This is the last compound gear before a servo's output, and the most heavily loaded one. Measure from its lower end, in mm.

- Runs on a fixed, hardened 2 mm pin, between a pinion that ends at -0.05 and a bush that begins at 9.4.
- Driven at 9.0 centres by an 8-tooth pinion: module 0.5, 25°, shift +0.4, teeth from 5.3 to 9.3. Ratio 28:8. Below 5.3, a body 9.4 across turns on that axis.
- Drives, on the opposite side at 11.05 centres, a 25-tooth wheel: module 0.65, 22.5°, shift -0.2, from -0.4 to 5.3. Ratio 25:9.
- Above that wheel rises its shaft, 6.85 across.
- The driven wheel's stall torque is 0.93 N m.
- Quantity 20,000 a year; greased; up to 45 °C.

The driven wheel's position decides the layout: the small pinion must hang at the bottom and the large wheel sit on top, above the neighbouring 9.4 mm body.

It is one PA6-GF30 moulding, fed on the axis so that no flow fronts weaken the teeth, then reamed to 2.02 mm. The 9-tooth pinion is 5.6 mm long and meshes over 5.3 mm. It passes 0.93 N m / 8.125 mm = 114 N. Root stress is about 100 MPa by estimate, close to what conditioned nylon bears, so stall life has to be tested. A shift of +0.2 thickens the roots.

The 28-tooth wheel is 3.6 mm thick and 14.7 mm over its tips. That leaves 11.05 - 7.35 - 3.42 = 0.28 mm to the output shaft. Three pockets, 1.2 mm deep, core out the top between a 4.6 mm hub and the rim, with 1.4 mm spokes between them.

The part in CadQuery (millimetres):

```python
"""Third gear. The wheel is on top, and the pinion hangs down to the output gear."""

import math
import cadquery as cq

DRAFT = 1
STEEP_DRAFT = 5
INSIDE_R = 0.4
LEAD_IN = 0.3
CHAMFER = 0.15
THIRD_WHEEL = dict(module=0.5, teeth=28, pressure_angle=25, shift=-0.4, tip_d=14.7, form_d=13, backlash=0)
THIRD_PINION = dict(module=0.65, teeth=9, pressure_angle=22.5, shift=0.2, tip_d=7.3, form_d=5.35, backlash=0.03)
THIRD_FACE = 3.6
THIRD_H = 9.2
THIRD_HUB_D, THIRD_RIM_BORE, THIRD_RECESS, SPOKE_W = 4.6, 9.4, 1.2, 1.4
CENTRE_PIN_D = 2
PIN_PLAY = 0.02


def lean(height, angle=DRAFT):
    """How far a drafted face moves in over a height."""
    return height * math.tan(math.radians(angle))


def polar(radius, degrees):
    return radius * math.cos(math.radians(degrees)), radius * math.sin(math.radians(degrees))


def gear_outline(module, teeth, pressure_angle, shift, tip_d, form_d, backlash, pinion=False):
    """Involute teeth, and roots that are one arc from flank to flank. A wheel has a tooth on +x, a pinion a gap on -x."""
    pitch, pitch_r, form_r = 360 / teeth, module * teeth / 2, form_d / 2
    base_r = pitch_r * math.cos(math.radians(pressure_angle))
    thickness = module * (math.pi / 2 + 2 * lean(shift, pressure_angle)) - backlash

    def roll(r):
        return math.sqrt(max((r / base_r) ** 2 - 1, 0))

    def half_angle(r):
        return math.degrees(thickness / (2 * pitch_r) + roll(pitch_r) - math.atan(roll(pitch_r)) - roll(r) + math.atan(roll(r)))

    foot, tip = roll(form_r), roll(tip_d / 2)
    flank = [base_r * math.hypot(1, foot + (tip - foot) * k / 5) for k in range(6)]

    # The root arc leaves the flank along its tangent and is deepest mid-gap
    half_gap = pitch / 2 - half_angle(form_r)
    chord_x, chord_y = polar(form_r, half_gap)
    root_r = chord_x - lean(chord_y, (90 - half_gap - math.degrees(math.atan(foot))) / 2)

    start = 180 + pitch / 2 if pinion else 0
    outline = cq.Workplane("XY").moveTo(*polar(form_r, start - half_angle(form_r)))
    for tooth in range(teeth):
        at = start + pitch * tooth
        rising, falling = ([polar(r, at + side * half_angle(r)) for r in flank] for side in (-1, 1))
        if form_r < base_r:
            outline = outline.lineTo(*rising[0])
        outline = (
            outline.spline(rising[1:], includeCurrent=True)
            .lineTo(*falling[-1])
            .spline(falling[-2::-1], includeCurrent=True)
        )
        if form_r < base_r:
            outline = outline.lineTo(*polar(form_r, at + half_angle(form_r)))
        outline = outline.threePointArc(
            polar(root_r, at + pitch / 2), polar(form_r, at + pitch - half_angle(form_r))
        )
    return outline.close()


def socket(diameter, depth):
    """A hole along +z with a lead-in at its mouth."""
    r = diameter / 2
    return (
        cq.Workplane("XZ")
        .polyline([(0, 0), (r + CHAMFER, 0), (r, LEAD_IN), (r, depth), (0, depth)])
        .close()
        .revolve(360, (0, 0, 0), (0, 1, 0))
    )


pinion = gear_outline(**THIRD_PINION, pinion=True).extrude(THIRD_H)
wheel = gear_outline(**THIRD_WHEEL).extrude(THIRD_FACE).translate((0, 0, THIRD_H - THIRD_FACE))

pockets = (
    cq.Sketch()
    .circle(THIRD_RIM_BORE / 2)
    .circle(THIRD_HUB_D / 2, mode="s")
    .parray(THIRD_RIM_BORE / 2, 0, 360, 3)
    .rect(THIRD_RIM_BORE, SPOKE_W, mode="s")
    .reset()
    .vertices()
    .fillet(INSIDE_R)
    .reset()
)

result = (
    pinion.union(wheel)
    .copyWorkplane(cq.Workplane("XY", origin=(0, 0, THIRD_H)))
    .placeSketch(pockets)
    .cutBlind(-THIRD_RECESS, taper=STEEP_DRAFT)
    .cut(socket(CENTRE_PIN_D + PIN_PLAY, THIRD_H))
)
```
